One frame holds the tipping drive of a parcel robot and the hinge of its tray. Datum: the robot's middle on the base plate's top; x rearward, y right, z up, in mm.

- Hinge pin along x at y 165, z 95; 106 long, M4 threads in its ends.
- Gearmotor along x at y 33, z 43, its face at x -56 and its body forward: 22 pilot, four M4 on a 34 circle.
- Crank stop with a 7.1 shank at y 24.9, z 17.2; M5 sensor at y 15, z 23.6.
- Splash pan on z 82: M4 screws at (-68, 4) and (±30, 116).
- Base plate: M5 screws from below at (-68, -2), (-68, 106), (68, 75), (68, 106).
- Keep clear: a 42 motor along y at x 0, z 22, with a foot 108 wide from y 119; a battery behind x 57, up to y 27.
- Load: 500 N at crank and hinge.
- 2,500 a year.

Crank and hinge pull against each other, so the gearmotor sits in one of the two cheeks that hold the hinge, and most of the force runs in the plane of the sheet. The frame is one piece of 3 mm S355MC, a cold-forming grade, laser cut, bent and zinc plated.

The cheeks stand 106 mm apart inside, the length of the hinge pin, and straddle the wheel motor. A top web from y 88 to 126 joins them. Their feet end at y 115, short of the motor's 108 mm wide foot, and the cheeks then rise over it to the hinge ears. The two hinge holes are drilled in line after bending, because bends alone wouldn't align them.

The front cheek starts at y -12 to take the gearmotor, stop and sensor. The rear one has only the hinge hole and starts at y 66, clear of the battery. A small shelf at the front takes the pan's third screw. All feet turn outward, where the screws from below reach them.

CAD program (build123d, mm):

```python
"""Tilt frame. Here z = 0 is the floor, 18 below the base plate's top (DECK)."""

import math
from build123d import *

WALL = 3
SKIRT_Z = 11
MOTOR_PITCH = 34
TILT_SHAFT = 10
TILT_PILOT = 22
PLATE_Z = SKIRT_Z + WALL
PLATE_T = 4
DECK = PLATE_Z + PLATE_T
CLEAR = {3: 3.4, 4: 4.5, 5: 5.5}
CLINCH = {3: (4.2, 6.3, 1.5), 4: (5.4, 7.9, 2), 5: (6.4, 8.7, 2)}  # hole, body, height
HINGE = (165, 113)
LIFT_PIN = (95, 117)
GEAR_AT, THROW, OVER_CENTRE = (33, 61), 35, 5
STOP_AT = 24
STOP_D = 7.1
CRANK_HUB = 10
CRANK_TIP = 7
MAGNET_AT = 26.5
FRAME_T, CHEEK_X, FRAME_TOP, FRAME_WEB, EAR_R, FRAME_FOOT = 3, 56, 100, (88, 126), 8, 20
FRAME_BACK, FRAME_END = (-12, 66), 115  # front and rear cheek start here
FRAME_SCREWS = [(-68, -2), (-68, 106), (68, 75), (68, 106)]
FRAME_SHELF, PAN_SCREWS = 20, [(-68, 4), (-30, 116), (30, 116)]
Z = Vector(0, 0, 1)
SIDES = (-1, 1)


def tan(degrees):
    return math.tan(math.radians(degrees))


def polar(centre, radius, degrees):
    return centre[0] + radius * math.cos(math.radians(degrees)), centre[1] + radius * math.sin(math.radians(degrees))


def direction(start, end):
    """The angle, from +y toward +z, of the line from one point to another."""
    return math.degrees(math.atan2(end[1] - start[1], end[0] - start[0]))


PARK = direction(GEAR_AT, LIFT_PIN) + 180 + OVER_CENTRE  # past dead centre: a pull on the tray presses the crank on its stop
SENSOR_AT = polar(GEAR_AT, MAGNET_AT, PARK)
CRANK_TAPER = math.degrees(math.atan((CRANK_HUB - CRANK_TIP) / (THROW - TILT_SHAFT / 2)))
CRANK_FLANK = polar(polar(GEAR_AT, STOP_AT, PARK), CRANK_TIP + (THROW - STOP_AT) * tan(CRANK_TAPER), PARK + 90)
CRANK_STOP = polar(CRANK_FLANK, STOP_D / 2, PARK + 90 - CRANK_TAPER)
GEAR_SCREWS = [polar((0, 0), MOTOR_PITCH / 2, a) for a in range(0, 360, 90)]


def bent(points, t, along, span):
    """A strip bent at a radius of one thickness. Its middle line is (x, z) if it runs along "y", and (y, z) along "x"."""
    plane, amount = (Plane.XZ.offset(-span[0]), span[0] - span[1]) if along == "y" else (Plane.YZ.offset(span[0]), span[1] - span[0])
    points = [Vector(p) for p in points]
    normals = [Z.cross(b - a).normalized() * t / 2 for a, b in zip(points, points[1:])]
    mitres = [normals[0], *(a + b for a, b in zip(normals, normals[1:])), normals[-1]]
    turns = [math.copysign(t / 2, a.cross(b).Z) for a, b in zip(normals, normals[1:])]
    with BuildPart() as strip:
        with BuildSketch(plane):
            with BuildLine():
                for s in SIDES:
                    FilletPolyline(*[p + m * s for p, m in zip(points, mitres)], radius=[1.5 * t - s * turn for turn in turns])
                for end in (0, -1):
                    Line(points[end] - mitres[end], points[end] + mitres[end])
            make_face()
        extrude(amount=amount)
    return strip.part


def channel(side, web, tips):
    return [(-side, tips), (-side, web), (side, web), (side, tips)]


t, (hy, hz) = FRAME_T, HINGE
side, low, high = CHEEK_X - t / 2, DECK + 2 * t, FRAME_TOP - 2 * t
with BuildPart() as frame:
    add(bent(channel(side, FRAME_TOP - t / 2, high - 3), t, "y", FRAME_WEB))
    add(bent([(-CHEEK_X - FRAME_FOOT, FRAME_TOP - t / 2), (-side, FRAME_TOP - t / 2), (-side, high - 3)], t, "y", (FRAME_BACK[0] + 6, FRAME_SHELF)))
    for s, start in zip(SIDES, FRAME_BACK):
        add(bent([(s * (CHEEK_X + FRAME_FOOT), DECK + t / 2), (s * side, DECK + t / 2), (s * side, low + 1)], t, "y", (start, FRAME_END)))
        with BuildSketch(Plane.YZ.offset(s * side)):
            Polygon((start, low), (FRAME_END, low), (FRAME_END, low + 14), (hy + EAR_R, high - 12), (hy + EAR_R, hz), (hy - EAR_R, hz), (FRAME_WEB[1] + 4, high - 2), (start, high - 2), align=None)
            fillet(vertices().filter_by_position(Axis.Y, low + 1, hz - 1), 4)
            with Locations(HINGE):
                Circle(EAR_R)
                Circle(2.05, mode=Mode.SUBTRACT)
            if s < 0:
                with Locations(GEAR_AT):
                    Circle(TILT_PILOT / 2 + 0.1, mode=Mode.SUBTRACT)
                    with Locations(*GEAR_SCREWS):
                        Circle(CLEAR[4] / 2, mode=Mode.SUBTRACT)
                with Locations(SENSOR_AT):
                    SlotCenterToCenter(3, 5.3, rotation=PARK + 90, mode=Mode.SUBTRACT)
                with Locations(CRANK_STOP):
                    Circle(STOP_D / 2, mode=Mode.SUBTRACT)
        extrude(amount=t / 2, both=True)
    with Locations(*[(x, y, DECK) for x, y in FRAME_SCREWS]):
        Hole(CLINCH[5][0] / 2, t)
    with Locations(*[(x, y, FRAME_TOP) for x, y in PAN_SCREWS]):
        Hole(CLINCH[4][0] / 2, t)

result = frame.part
```
